We need a removable lock that keeps a coupler's lever shut while the coupler is shaken on a vehicle.

The lever lies between two ears, 27 mm over their outer faces with a 12 mm gap. A 2.8 mm hole runs through both ears, just above the lever's heel. Anything filling that hole stops the lever. The ears' outer edge lies 3.0 to 3.3 mm beyond the hole's centre.

Shaking loads the lock with up to 20 N from the lever. It must not work its way out, yet gloved fingers must fit and draw it without tools. Out of use it hangs on a ring whose two turns of wire measure 4 mm side by side. Expect rain and mud. Two go on each coupler, 40,000 a year.

One bent spring wire does both jobs: a straight leg locks, and a wavy leg grips.

The wire is 1.7 mm thick, loose enough in a 2.8 mm hole to find its way through mud. The straight leg is 39 mm long, so it crosses the 27 mm and shows on the far side. The eye joining the legs is 5.5 mm wide inside and takes the ring's 4 mm.

The wavy leg runs outside the ears. It dips into the gap between them, rises in a hump over the far ear, then closes to about 0.1 mm from the straight leg beyond it. To come out, it has to spring open over that ear. Its flared tip stands 3.1 mm off the straight leg and so rides up over the ear's edge when the clip is pushed in.

All bends have a mean radius of 3.4 or 3.6 mm, twice the wire's thickness, so the wire does not crack. The clip is zinc plated and baked.

The part in OpenSCAD (millimetres):

```openscad
// Safety clip.

$fn = 96;

CLIP_WIRE = 1.7;
CLIP_EYE_R = 3.6;
CLIP_BEND_R = 3.4;
CLIP_LEG = 39;
CLIP_TIP = 4.5;
CLIP_FLARE = 50;  // the wavy leg's tip opens to 3.1, and rides over the ear wherever the straight leg lies in its hole
CLIP_BENDS = [  // straight, angle, radius
    [CLIP_LEG, 180, CLIP_EYE_R],
    [1, 31, CLIP_EYE_R],
    [6, -48, CLIP_BEND_R],
    [7.4, 35, CLIP_BEND_R],
    [11.2, -CLIP_FLARE, CLIP_BEND_R]
];

eps = 0.1;  // degrees that each bend runs into the straights beside it

start = [CLIP_LEG, -CLIP_EYE_R, 0];

// Straight wire from the origin along +x
module straight_wire(length) {
    rotate([0, 90, 0])
        cylinder(d = CLIP_WIRE, h = length);
}

// Bent wire that leaves the origin along +x; a positive angle turns clockwise
module bent_wire(angle, radius) {
    side = sign(angle);
    translate([0, -side * radius, 0])
        rotate(side * 90 - max(angle, 0) - eps)
            rotate_extrude(angle = abs(angle) + 2 * eps)
                translate([radius, 0])
                    circle(d = CLIP_WIRE);
}

// The wire from bend i on to the tip
module clip(i = 0) {
    if (i < len(CLIP_BENDS)) {
        straight = CLIP_BENDS[i][0];
        angle = CLIP_BENDS[i][1];
        radius = CLIP_BENDS[i][2];
        centre = [0, -sign(angle) * radius, 0];

        straight_wire(straight);
        translate([straight, 0, 0]) {
            bent_wire(angle, radius);
            translate(centre)
                rotate(-angle)
                    translate(-centre)
                        clip(i + 1);
        }
    } else {
        straight_wire(CLIP_TIP);
    }
}

translate(start)
    rotate(180)
        clip();
```
